A small aluminium box on an outdoor pipe scanner holds a circuit board and must keep out splashed water, dust and coupling gel (IP54). This part seals its lid.

- The box opening is 43 × 29 mm with 3.5 mm corners.
- Round it runs a step 2 mm wide and 1.2 mm deep, open toward the box, with 5.5 mm outer corners.
- The lid is flat, 3 mm thick, and comes down metal to metal on the box's face.
- Four M3 screws hold it. From the opening's middle they lie at x = ±26 and y = −14.5 and +11.5 mm.
- The lid comes off for service, and the seal should survive that.
- Temperature: -10 to 45 °C.
- Quantity: 60 a year, with little money for tooling.

With the lid seated metal to metal, the step's depth alone sets the squeeze. Sheet 1.5 mm thick in a 1.2 mm step is compressed by 0.3 mm, or a fifth, however hard the screws are turned.

The ring follows the opening and is 1.8 mm wide, so it drops into the 2 mm step with 0.2 mm free at the outside. Rubber keeps its volume: squeezed to 1.2 mm, the section wants to be 1.8 × 1.5 / 1.2 = 2.25 mm wide. It fills the outer gap and bulges about 0.25 mm into the open box, so it doesn't hold the lid up.

The screws lie outside the step, so the ring needs no holes and their threads stay out of the sealed space.

NBR suits the temperatures and the wet surroundings. Laser cutting from flat sheet needs no mould or die, which decides it at 60 a year. The ring isn't glued, so it can be lifted out and replaced.

CAD program (build123d, mm):

```python
"""Junction gasket. The middle of the box opening lies at x = 30, y = 25.5, not at the origin."""

from build123d import *

GASKET_T = 1.5
GASKET_W = 1.8
BOX_X = 30
BOX_Z = 25.5
BOX_L = 43
BOX_H = 29
BOX_R = 3.5


def box_outline(wider):
    with BuildSketch() as outline:
        with Locations((BOX_X, BOX_Z)):
            RectangleRounded(BOX_L + 2 * wider, BOX_H + 2 * wider, BOX_R + wider)
    return outline.sketch


with BuildPart() as gasket:
    with BuildSketch():
        add(box_outline(GASKET_W))
        add(box_outline(0), mode=Mode.SUBTRACT)
    extrude(amount=GASKET_T)

result = gasket.part
```
